- The middle bone of a prosthetic finger. A rod pushes and pulls its short arm, and its long arm carries the fingertip.
- Datum: middle hinge C at (0, 0), X toward the tip, Y out of the finger's back.
- Rod hinge D at (-2.7, 8.9); tip hinge F at (24.4, -14.0).
- C and D turn on neighbours' pins, in bronze bushes of 4.53 mm outside diameter pressed into this part. F holds a pressed pin of 3.53 mm.
- Neighbouring links leave a space 4.6 mm wide, and each needs 0.4 mm of clearance.
- A full grasp puts 1.5 N m about C, with about 210 N at D.
- Worn daily, washed, in sweat. 200 a year.

All three hinges are parallel and the space is 4.6 mm wide, so a flat lever 3.8 mm thick does the job. I laser-cut it from 304 sheet, grind it to thickness and ream the eyes.

The difficulty is at C, where the moment has to pass round a 4.5 mm hole. The other eyes have a 3.2 mm radius, which leaves a wall of 0.95 mm round a bush. At C I use a 3.8 mm hub, for a wall of 1.55 mm, and run it into both arms with 9 mm blends.

The long arm is 4 mm deep at the hub and 3.5 mm past its bend, as the moment falls toward F. At the bend about 1.2 N m remains: 1200 / 7.8 = 154 MPa, against a yield of 230. Curvature adds to that at the inner edge, so a full grasp has to be tested. The arm to D is drawn 4.8 mm deep, and the blends fill it out to 5.2 mm at its narrowest.

The model, in CadQuery:

```python
"""Coupler."""

import math
import cadquery as cq

BAR_T = 3.8
GAP = 0.4
EYE_R = 3.2
BLEND_R = 1.8
EDGE_R = 0.4
LEAD_IN = 0.3
HINGE_BORE = 3.5
EYE_BORE = 4.5
C = cq.Vector(82.4, -15.4, 0)
D, F = cq.Vector(79.7, -6.5, 0), cq.Vector(106.8, -29.4, 0)
BEND, BEND_R = cq.Vector(88.5, -16.8, 0), 16
COUPLER_HEIGHTS = (4, 3.5)
HUB_R, HUB_BLEND = 3.8, 9  # the coupler's hub carries the mid joint's moment round the bush at C
CARRIER_Z = -BAR_T / 2  # the lower face of each link
COUPLER_Z = CARRIER_Z + BAR_T + GAP


def toward(p, q, r):
    """The point at the distance r from p on the way to q."""
    return p + (q - p).normalized() * r


def meet(p, r, q, s):
    """Where two circles (centre, radius) cross, on the right of the way from p to q."""
    way, length = (q - p).normalized(), (q - p).Length
    along = (r**2 - s**2 + length**2) / (2 * length)
    return p + way * along + cq.Vector(way.y, -way.x, 0) * math.sqrt(r**2 - along**2)


def coupler_outline(plane):
    """The bar from the hub at C to the eye at F, and the crank to the eye at D, with the inside corners rounded."""
    h0, h1 = (h / 2 for h in COUPLER_HEIGHTS)
    d0, d1 = (BEND - C).normalized(), (F - BEND).normalized()
    n1 = cq.Vector(-d1.y, d1.x, 0)

    def beside(p, r, offset, way):
        """The point at the distance r from p, and at that offset from the axis of the bar's second straight."""
        v = p - F
        return F + n1 * offset + d1 * (v.dot(d1) + way * math.sqrt(r**2 - (offset - v.dot(n1)) ** 2))

    # the outside of the bend
    back_r = BEND_R + h0
    back = BEND + (d0 * (h1 - back_r) - d1 * (h0 - back_r)) * (1 / d0.dot(n1))

    # the centres of the blends
    crook = meet(back, back_r + HUB_BLEND, D, EYE_R + HUB_BLEND)
    upper = beside(F, EYE_R + BLEND_R, h1 + BLEND_R, -1)
    lower = beside(F, EYE_R + BLEND_R, -h1 - BLEND_R, -1)
    belly = beside(C, HUB_R + HUB_BLEND, -h1 - HUB_BLEND, 1)
    neck = meet(D, EYE_R + HUB_BLEND, C, HUB_R + HUB_BLEND)

    start = back + n1 * back_r
    upper_end = upper - n1 * BLEND_R
    lower_start = lower + n1 * BLEND_R
    lower_end = belly + n1 * HUB_BLEND
    return (
        plane.moveTo(start.x, start.y)
        .lineTo(upper_end.x, upper_end.y)
        .tangentArcPoint(toward(F, upper, EYE_R), relative=False)
        .tangentArcPoint(toward(F, lower, EYE_R), relative=False)
        .tangentArcPoint(lower_start, relative=False)
        .lineTo(lower_end.x, lower_end.y)
        .tangentArcPoint(toward(C, belly, HUB_R), relative=False)
        .tangentArcPoint(toward(C, neck, HUB_R), relative=False)
        .tangentArcPoint(toward(D, neck, EYE_R), relative=False)
        .tangentArcPoint(toward(D, crook, EYE_R), relative=False)
        .tangentArcPoint(toward(back, crook, back_r), relative=False)
        .tangentArcPoint(start, relative=False)
        .close()
    )


# an outline between two levels, with rounded edges; the piece's origin is the hinge C
part = (
    coupler_outline(cq.Workplane("XY", origin=(-C.x, -C.y, COUPLER_Z)))
    .extrude(BAR_T)
    .faces("|Z")
    .edges()
    .fillet(EDGE_R)
)

# the reamed holes, with the lead-in at each mouth
result = (
    part.faces(">Z")
    .workplane(origin=(-C.x, -C.y, 0))
    .pushPoints([(F.x, F.y)])
    .cskHole(HINGE_BORE, HINGE_BORE + 2 * LEAD_IN, 90)
    .pushPoints([(D.x, D.y)])
    .cskHole(EYE_BORE, EYE_BORE + 2 * LEAD_IN, 90)
    .faces("<Z")
    .workplane(origin=(0, 0, 0))
    .cskHole(EYE_BORE, EYE_BORE + 2 * LEAD_IN, 90)
)
```
